To bring a joystick back to the middle, a ring on its 8 mm shaft has to turn lean into spring travel. A coil spring, 13 mm outside and 11.2 mm inside, pushes the ring up with at least 9.4 N against a flat nylon face 7 mm below the stick's pivot; that face runs from 6.2 mm to 11.4 mm from the axis. Below, a sleeve on the same shaft has its floor 11.6 mm and its 17 mm wide rim 5 mm under the face. The stick leans up to 14.5 degrees, and a 100 N pull on it must be stopped by this ring against the sleeve's floor after 2 to 3 mm. It works greased, indoors, for a million cycles, and 60,000 are needed a year.

The ring has a flange that rocks and a hub that guides. The flange is 17 mm across with a 0.8 mm rounded rim, so it rolls on the face about 7.7 mm from the axis at first, outside the hole. The spring's force there gives the returning moment: 9.4 x 7.7 = 72 N·mm.

That off-centre push tries to jam the ring on the shaft. With friction of 0.2 the hub must be longer than 2 x 0.2 x 7.7 = 3.1 mm, and it is 9 mm in all. The length also sets the pull stop at 11.6 - 9 = 2.6 mm, while full lean needs about 2.25. The hub lands 0.8 mm before the flange would meet the sleeve's rim, at about 3 MPa under 100 N.

It is moulded in acetal for low friction, with an 8.1 mm bore and a 10.6 mm hub that centres the spring.

CAD program (CadQuery, mm):

```python
"""Spring seat. Its flange rocks on the base by a rounded rim; its long hub guides it on the stem, centres the spring and stops a pull on the ball."""

from math import radians, tan
import cadquery as cq

DRAFT = 0.5
FIT = 0.1
STEM_D = 8
SEAT_D = 17
SEAT_T = 1.6
SEAT_R = 0.8
SEAT_L = 9
HUB_D = 10.6
POCKET_R = 0.3
BORE_R = (STEM_D + FIT) / 2


def slope(height, angle=DRAFT):
    return height * tan(radians(angle))


seat = (
    cq.Workplane("XZ")
    .polyline([
        (BORE_R, 0), (BORE_R, -SEAT_L), (HUB_D / 2 - slope(SEAT_L - SEAT_T), -SEAT_L),
        (HUB_D / 2, -SEAT_T), (SEAT_D / 2, -SEAT_T), (SEAT_D / 2, 0),
    ])
    .close()
    .revolve(360, (0, 0, 0), (0, 1, 0))
)
# root of the hub, under the flange
seat = (
    seat.edges("%CIRCLE")
    .filter(lambda e: abs(e.radius() - HUB_D / 2) < 1e-4)
    .fillet(POCKET_R)
)
# rocking rim
seat = seat.faces(">Z").edges(cq.selectors.RadiusNthSelector(-1)).fillet(SEAT_R)

result = seat
```
